Please design the rear housing of a tilting drone camera. It carries the sensor head and the lens barrel and pivots in a yoke.

Datum: middle of the tilt axis; x across, y aft, z up, in mm. The yoke comes in two halves, parted at x = 0, which close on the housing from the sides. The yoke's bosses lie from x = 8.7 to 10.8 on both sides. Each has a 3.0 hole and, from its inner face, a counterbore 5.1 wide and 1.2 deep for a 3.5 x 1 O-ring, which must give friction. The yoke's rim offers stops that slope 10° aft above the axis and 15° aft below it. Its rear wall begins at y = 6.9.

The barrel ends in a seat 14.8 in diameter, from y = -2.9 to -1, with a slot 1.6 wide at the bottom. The head is 8 x 8 x 2.5, with its back at y = -4.3; it must sit square to the picture. Its plug, 5 x 2.5, goes out aft.

The load is 1.3 N in a hard landing. 200,000 are needed each year.

Pivot, barrel seat and sensor pocket must agree, so one ABS moulding carries all three. It parts through the axis of its pins, and the pins then need no slides.

The body is a ring 17 mm across, with its back face on the tilt axis. This face meets the yoke's sloping rim and stops the camera both ways. Behind it, a dome narrows from 13 to 8 mm and ends at y = 2.6, clear of the yoke's rear wall.

Each pin has a 3.6 mm journal under the O-ring. In the 5.1 mm counterbore that leaves 0.75 mm for a 1 mm cord, so it is squeezed by a quarter. The 2.8 mm tip turns in the boss's hole.

Four short walls form a pocket 8.04 mm square, with lead-ins, and ribs behind the head set its depth. A key enters the barrel's slot. The plug goes out through an opening of 5.6 x 3.2 mm in the 1.2 mm floor.

The model, in build123d:

```python
"""Camera back."""

from build123d import *

LEAD_IN = 0.3
PLAY = 0.1
WALL = 1
PLUG_WAY = 5.6
YOKE_BOSS_IN = 8.7
YOKE_BOSS_OUT = 10.8
PIN_D = 2.8
JOURNAL_D = 3.6
GLAND_DEEP = 1.2
RING_D, RING_L, TRUNNION_D, DOME_D, DOME_END_D, DOME_L = 17, 2.9, 5.6, 13, 8, 2.6
BARREL_FRONT = -16.4
BARREL_SEAT_D, DOME_FLOOR = 14.8, 1.2
GLASS_T = 0.5
APERTURE_T = 1.1
BEZEL_STEP = 0.9
BEZEL_RINGS = [5, 4.2, 3.3, 2.4]
BEZEL_FRONT = BARREL_FRONT + GLASS_T + PLAY + APERTURE_T
BEZEL_BACK = BEZEL_FRONT + BEZEL_STEP * len(BEZEL_RINGS) + WALL
SENSOR_W = 8
SENSOR_T = 2.5
LENS_L = 3.2
POCKET_W, POCKET_WALL, POCKET_DEEP, POCKET_PLAY, LEDGE_IN, PLUG_WAY_H = 5.4, 1.1, 1.8, 0.04, 3.3, 3.2  # the square pocket clocks the head
SENSOR_BACK = BEZEL_BACK + PLAY + LENS_L + SENSOR_T
SIDES = (1, -1)


def at(x, y, z, normal=(0, 0, 1)):
    return Plane((x, y, z), z_dir=normal)


def outline(plane, points, radius=0):
    """Sketch of a polygon, facing along the plane's normal."""
    turning = sum(a[0] * b[1] - a[1] * b[0] for a, b in zip(points, [*points[1:], points[0]]))
    with BuildSketch(plane) as sketch:
        Polygon(*(points if turning > 0 else points[::-1]), align=None)
        if radius:
            fillet(sketch.vertices(), radius)
    return sketch.sketch


def disc(plane, d):
    with BuildSketch(plane) as sketch:
        Circle(d / 2)
    return sketch.sketch


def both_sides(half):
    """A whole outline from its half at x >= 0."""
    return [*half, *((-x, y) for x, y in reversed(half) if x)]


def barrel_key(grow):
    """Sketch of the key that clocks the barrel in the camera's back."""
    return outline(Plane.XZ.offset(WALL), [(x, z) for x, z in ((-0.7 - grow, -RING_D / 2 + 0.5), (0.7 + grow, -RING_D / 2 + 0.5), (0.7 + grow, -DOME_D / 2 + grow * 5), (-0.7 - grow, -DOME_D / 2 + grow * 5))])


def sensor_pocket():
    """Four walls with lead-ins hold the camera's square head level, each with a rib that it bears on."""
    seat, mouth = (SENSOR_W + POCKET_PLAY) / 2, SENSOR_BACK - POCKET_DEEP
    wall = [(seat + LEAD_IN, mouth), (seat + POCKET_WALL, mouth), (seat + POCKET_WALL + PLAY, DOME_L), (seat - PLAY, DOME_L), (seat, SENSOR_BACK), (seat, mouth + LEAD_IN)]
    with BuildPart() as side:
        extrude(outline(Plane.XZ.offset(-mouth), [(seat - 1, -POCKET_W / 2), (seat + 2, -POCKET_W / 2), (seat + 2, POCKET_W / 2), (seat - 1, POCKET_W / 2)]), mouth - DOME_L, taper=-0.6)
        extrude(outline(Plane.XY, wall), POCKET_W, both=True, mode=Mode.INTERSECT)
        extrude(outline(Plane.XZ.offset(-SENSOR_BACK), [(LEDGE_IN, -POCKET_WALL / 2), (seat + LEAD_IN, -POCKET_WALL / 2), (seat + LEAD_IN, POCKET_WALL / 2), (LEDGE_IN, POCKET_WALL / 2)]), SENSOR_BACK - DOME_L, taper=-0.6)
    with BuildPart() as pocket:
        for turn in range(0, 360, 90):
            add(Rot(0, turn, 0) * side.part)
        revolve(outline(Plane.XY, [(0, mouth), (DOME_D / 2, mouth), (DOME_D / 2, -WALL / 2), (DOME_END_D / 2, DOME_L - WALL / 2), (0, DOME_L - WALL / 2)]), Axis.Y, mode=Mode.INTERSECT)
    return pocket.part


with BuildPart() as back:
    revolve(outline(Plane.XY, [(0, -RING_L), (RING_D / 2 - 0.05, -RING_L), (RING_D / 2, 0), (DOME_D / 2, 0), (DOME_END_D / 2, DOME_L), (0, DOME_L)]), Axis.Y)
    for s in SIDES:
        extrude(disc(at(s * (DOME_D / 2 - 1), 0, 0, (s, 0, 0)), TRUNNION_D), YOKE_BOSS_IN - PLAY - DOME_D / 2 + 1)
        extrude(disc(at(s * (YOKE_BOSS_IN - PLAY), 0, 0, (s, 0, 0)), JOURNAL_D), GLAND_DEEP - LEAD_IN + PLAY)
        extrude(disc(at(s * (YOKE_BOSS_IN + GLAND_DEEP - LEAD_IN), 0, 0, (s, 0, 0)), JOURNAL_D), LEAD_IN - PLAY, taper=45)
        extrude(disc(at(s * DOME_D / 2, 0, 0, (s, 0, 0)), PIN_D), YOKE_BOSS_OUT - PLAY - DOME_D / 2)
    chamfer(back.edges().group_by(Axis.X)[0] + back.edges().group_by(Axis.X)[-1], LEAD_IN)
    seat = BARREL_SEAT_D / 2 + 0.03
    room = [(0, -RING_L), (seat + 0.1, -RING_L), (seat, -RING_L + LEAD_IN), (seat, -WALL), (DOME_D / 2 - 0.5, -WALL), (DOME_END_D / 2 - 0.5, DOME_L - DOME_FLOOR), (0, DOME_L - DOME_FLOOR)]
    revolve(outline(Plane.XY, room), Axis.Y, mode=Mode.SUBTRACT)
    extrude(barrel_key(0), 1)
    add(sensor_pocket())
    # the way for the camera's plug
    extrude(outline(Plane.XZ.offset(-DOME_L), both_sides([(PLUG_WAY / 2, -PLUG_WAY_H / 2), (PLUG_WAY / 2, PLUG_WAY_H / 2)]), 0.5), DOME_FLOOR, mode=Mode.SUBTRACT)

result = back.part
```
